- Soft grip surface for the long bone of a robot finger.
- Needed: 400 a year.
- Datum: knuckle axis, z toward the tip, pad at -y. The next joint's axis is at z = 39, parallel.
- Bone: a shank 13.4 wide, from y = -5 to 6.4, corners R2.6.
- At both ends stand joint cheeks of radius 8, 17.4 wide. The finger bends toward the pad by 100° at the knuckle and 107° at the next joint, and the other way by 25° and 15°; nothing may jam there.
- It goes on from the knuckle end, over a tongue 15.6 deep, and must stay put without tools or glue, and be replaceable.
- Neighbouring fingers limit the width to 19.
- Dry rooms, smooth and hard objects.

Silicone grips smooth objects and stretches over the tongue, which is 15.6 deep against the hole's 11.3. A rigid cover would have to be split. The sleeve is moulded round a mandrel that gives it the shank's rounded section, 0.06 undersize, so it sits with light tension. Its corners also keep it from turning.

Thickness goes where the finger grips: about 4 mm on the pad, and under 2 on the back and sides. The outside is 17.2 wide and slightly waisted in the middle.

The ends are shaped by the joints. Both are cut back to 8.4 from the axes, 0.4 clear of the cheeks. On the pad's side a bevel takes away what would be squeezed when the finger closes, and the pad itself falls by about 1.5 toward each joint.

CAD program (build123d, mm):

```python
"""Finger proximal skin."""

from collections import namedtuple
from functools import cache
from math import cos, hypot, radians, sin
from build123d import *

TIGHT = 0.06  # interference of the stretched skin on its shank, across
Size = namedtuple("Size", "half disc shank skin knuckle")
FINGER = Size(8.7, 8, (6.7, -5, 6.4), (-9.2, 8.2, 6), (0, 20))
THUMB = Size(9.3, 9, (7.2, -5.6, 7), (-9.6, 9.2, 5), (6, 24.5))
Tip = namedtuple("Tip", "rows nail")
LONG_TIP = Tip([(4, 8.3, -5, 7.9, 3.4), (9, 8.3, -6.7, 7.9, 3.4), (14, 8.1, -8.2, 7.5, 3.2), (19, 7.8, -8.4, 6.6, 3), (24, 7.7, -9, 4.9, 2.8), (29, 7.7, -11.2, 2.6, 2.6),
                (33.5, 7.6, -12.7, 0.3, 2.4), (37.5, 6.9, -13, -1.9, 2.3), (40.5, 5.5, -12.2, -3.6, 2.2), (42.3, 3.6, -10.9, -5, 2), (43.1, 1.4, -9, -6.6, 2)], (-5.2, 44, 27, 10, 10))
SHORT_TIP = Tip([(4, 7.9, -5, 7.7, 3.4), (8.5, 7.9, -6.4, 7.7, 3.4), (13, 7.7, -7.7, 7.1, 3.2), (17, 7.5, -7.9, 6.2, 3), (21, 7.3, -8.5, 4.7, 2.8), (25, 7.2, -10.1, 2.8, 2.6),
                 (28.5, 7, -11.1, 1, 2.4), (31.8, 6.3, -11.2, -0.8, 2.3), (34.4, 5, -10.5, -2.4, 2.2), (36, 3.3, -9.3, -3.8, 2), (36.8, 1.3, -7.6, -5.3, 2)], (-3.9, 37.7, 27, 9, 9))
Finger = namedtuple("Finger", "at yaw splay lean spread length proximal distal tip")
FINGERS = {"index": Finger((24.4, 0, 218), -3, 5, -1, (-30, 25), 37, "Index finger", "Finger", LONG_TIP),
           "middle": Finger((3, 1, 227), 0, 0, -1.3, (-27, 27), 39, "Finger", "Finger", LONG_TIP),
           "ring": Finger((-17.9, 0, 220), 5, -4, -2.6, (-27, 27), 39, "Finger", "Finger", LONG_TIP),
           "little": Finger((-37.3, -1.5, 211), 12, -10, -1, (-30, 30), 31, "Little finger", "Little finger", SHORT_TIP)}
ADD = Mode.ADD
CUT = Mode.SUBTRACT


def polar(r, angle):
    return r * cos(radians(angle)), r * sin(radians(angle))


def outline(points=(), discs=(), blends=None):
    """A sketch of one polygon and of discs (u, v, radius); blends: the radii of its corners, by their numbers."""
    with BuildSketch() as sketch:
        if points:
            turn = sum(a[0] * b[1] - a[1] * b[0] for a, b in zip(points, [*points[1:], points[0]]))
            Polygon(*(points if turn > 0 else points[::-1]), align=None)
        for k, r in (blends or {}).items():
            fillet(sketch.vertices().sort_by_distance(points[k])[0], r)
        for u, v, r in discs:
            with Locations((u, v)):
                Circle(r)
    return sketch.sketch


def prism(sketch, axis, span, mode=ADD, at=Location()):
    """Extrudes a sketch along "x" (drawn in y, z), "y" (x, z) or "z" (x, y) over span."""
    plane = {"x": Plane.YZ.offset(min(span)), "y": Plane.XZ.offset(-max(span)), "z": Plane.XY.offset(min(span))}[axis]
    plane = Plane(at * plane.location)
    add(extrude(plane * sketch, abs(span[1] - span[0]), dir=plane.z_dir, mode=Mode.PRIVATE), mode=mode)


def rounded(width, depth, r, at=(0, 0)):
    with BuildSketch() as sketch:
        with Locations(at):
            RectangleRounded(width, depth, r)
    return sketch.sketch


def ring_curve(points):
    return Wire([Edge.make_spline([Vector(p) for p in points], periodic=True, parameters=list(range(len(points) + 1)))])


def even(rows, count):
    """Rows at even steps, on curves that pass through the given ones and never overshoot them."""
    steps = [hypot(b[0] - a[0], max(abs(v - u) for u, v in zip(a[1:5], b[1:5]))) for a, b in zip(rows, rows[1:])]
    rates = [[(v - u) / h for u, v in zip(a, b)] for a, b, h in zip(rows, rows[1:], steps)]
    slopes = [rates[0], *([2 * p * q / (p + q) if p * q > 0 else 0 for p, q in zip(a, b)] for a, b in zip(rates, rates[1:])), rates[-1]]
    for i in range(count):
        s, k = i * sum(steps) / (count - 1), 0
        while k < len(steps) - 1 and s > steps[k]:
            s, k = s - steps[k], k + 1
        t, h = s / steps[k], steps[k]
        yield [(1 + 2 * t) * (1 - t) ** 2 * a + t * (1 - t) ** 2 * h * p + t * t * (3 - 2 * t) * b + t * t * (t - 1) * h * q
               for a, b, p, q in zip(rows[k], rows[k + 1], slopes[k], slopes[k + 1])]


def sculpted(rows, steps=24, count=12):
    """A smooth solid through rows (z, left, right, front, back, fullness); fullness 2 is an ellipse, 5 nearly square."""
    sections = []
    for z, x0, x1, y0, y1, n in even(rows, count):
        ways = [polar(1, 90 + 360 * k / steps) for k in range(steps)]
        ways = [(u / s, v / s) for u, v in ways for s in [(abs(u) ** n + abs(v) ** n) ** (1 / n)]]
        sections.append(ring_curve([((x0 + x1 + u * (x1 - x0)) / 2, (y0 + y1 + v * (y1 - y0)) / 2, z) for u, v in ways]))
    return Solid.make_loft(sections)


def joint_room(size, z, way, knuckle=False):
    """What a skin leaves free round a joint: its disc, and a bevel on the pad's side that closes at full flexion."""
    bevel = [(-16, 19), (-3.3, 8.6)] if size is THUMB and knuckle else [(-16, 21.5), (-size.disc * 0.7, size.disc * 0.95)]
    edge = [*bevel, (0, 0), (size.disc / 2, size.skin[2]), (16, size.skin[2]), (16, -12), (-16, -12)]
    return outline([(y, z + way * v) for y, v in edge], [(0, z, size.disc + 0.4)])


def shank_section(size, less=0):
    half, front, back = size.shank
    return rounded(2 * half - less, back - front - less, 2.6, (0, (front + back) / 2))


def proximal_body(size, length):
    front, back, end = size.skin
    half = [(end - 1, 0, 3.6), (size.disc, 0, 2.9), (size.disc + 2.4, 0.1, 1.6), (size.disc + 4.6, 0.2, 0.6)]  # z, waist, fall of the pad toward the joint
    rows = half + [(length / 2, 0.3, 0.1 if length > 32 else 0.3)] + [(length - z, dx, dy) for z, dx, dy in half[::-1]]
    return sculpted([(z, -size.half + 0.1 + dx, size.half - 0.1 - dx, front + dy, back, 3.8) for z, dx, dy in rows])


@cache
def proximal_skin(size, length):
    with BuildPart() as part:
        add(proximal_body(size, length))
        prism(joint_room(size, 0, 1, True), "x", (-12, 12), CUT)
        prism(joint_room(size, length, -1), "x", (-12, 12), CUT)
        prism(shank_section(size, TIGHT), "z", (0, length), CUT)
    return part.part


result = proximal_skin(FINGER, FINGERS['middle'].length)
```
